- Job: drives water aft through the jet pump of a rescue craft.
- Duty: 27 kg/s at 3,100 rpm with about 5 N m; bursts to 3,800 rpm; 9.5 N m at most. It turns clockwise seen from astern.
- Datum: the shaft's shoulder, depths aft.
- Shaft: 15 mm ahead of the datum, a cone down to 12 mm over the first 4 mm, then 12 mm with one flat 5.0 mm from the axis.
- A 15 mm sleeve presses on the rear face at 52 mm; the shaft nut clamps the stack with about 3.8 kN.
- Round it: a fixed bore of 110 mm.
- Ahead: a 25 mm ring on the shaft. Behind: a fixed hub, 44 mm across, from 55 mm on.
- Sea water with sand.
- 100 a year.

Twisted blades on a hub would take long to mill from solid, and 100 a year justify a wax tool. So I have it investment-cast in A356, then turn faces, tips and cone seat, broach the bore, and hard-anodise it against sand.

The hub swells from 24 to 44 mm to meet its neighbours. Between hub and bore the water runs at 27/(1000 × 0.0080) = 3.4 m/s, or 66 mm a turn at 3,100 rpm. The blades start with a little more pitch, 72 mm, and end with 116 mm, which adds the energy.

Three blades wrap 110 degrees each. Together that is 330, so none covers the next and the wax tool opens along the shaft. Along the axis they are up to 5.4 mm thick at the root and 3 mm at the tip. The tips clear the bore by 0.5 mm.

The cone centres the impeller, and the D-shaped bore drives it: at 9.5 N m the flat sees about 55 MPa at its edge.

CAD program (CadQuery, mm):

```python
"""Impeller."""

import math
import cadquery as cq

BORE = 110
TIP_GAP = 0.5
HUB_D = 44
IMPELLER_LENGTH = 52
BLADES = 3
BLADE_WRAP = 110
BLADE_PITCH = (72, 116)
BLADE_Z, BLADE_ROOT, BLADE_TIP = 13, 5.5, 3  # leading edge behind the hub's nose; thickness along the axis
JOURNAL = 12
SHAFT_D = 15
SHAFT_FLAT = 5
SEAT_CONE = 4


def spin(profile):
    """Revolves a profile of (r, z) about z."""
    return cq.Workplane("XZ").polyline(profile).close().revolve(360, (0, 0, 0), (0, 1, 0))


def blade_line(degrees):
    """How far aft a blade has come at that angle; its pitch grows from the leading to the trailing edge."""
    lead, trail = BLADE_PITCH
    return BLADE_Z + degrees / 360 * (lead + (trail - lead) * degrees / (2 * BLADE_WRAP))


def impeller_blank():
    """Hub and blades, as a right-hand screw."""
    tip, root = BORE / 2 - TIP_GAP, HUB_D / 2 - 2
    sections = []
    for degrees in [k * BLADE_WRAP / 8 for k in range(9)]:
        full = 0.6 + 0.4 * math.sin(math.pi * degrees / BLADE_WRAP)
        angle = math.radians(degrees)
        points = [
            cq.Vector(r * math.cos(angle), r * math.sin(angle), blade_line(degrees) + way * thick * full / 2)
            for r, thick, way in ((root, BLADE_ROOT, -1), (tip, BLADE_TIP, -1), (tip, BLADE_TIP, 1), (root, BLADE_ROOT, 1))
        ]
        sections.append(cq.Wire.makePolygon(points, close=True))
    blade = cq.Workplane(obj=cq.Solid.makeLoft(sections))

    blank = spin([(0, 0), (12, 0), (HUB_D / 2, BLADE_Z - 4), (HUB_D / 2, IMPELLER_LENGTH), (0, IMPELLER_LENGTH)])
    for k in range(BLADES):
        blank = blank.union(blade.rotate((0, 0, 0), (0, 0, 1), k * 360 / BLADES))
    return blank


def impeller_bore():
    radius, flat = JOURNAL / 2 + 0.01, SHAFT_FLAT + 0.05
    half = math.sqrt(radius**2 - flat**2)
    return (
        cq.Workplane("XY")
        .moveTo(-half, -flat)
        .lineTo(half, -flat)
        .threePointArc((0, radius), (-half, -flat))
        .close()
        .extrude(IMPELLER_LENGTH)
    )


IMPELLER_SEAT = [(0, 0), (SHAFT_D / 2, 0), (JOURNAL / 2 - 0.01, SEAT_CONE), (0, SEAT_CONE)]

result = impeller_blank().cut(impeller_bore()).cut(spin(IMPELLER_SEAT))
```
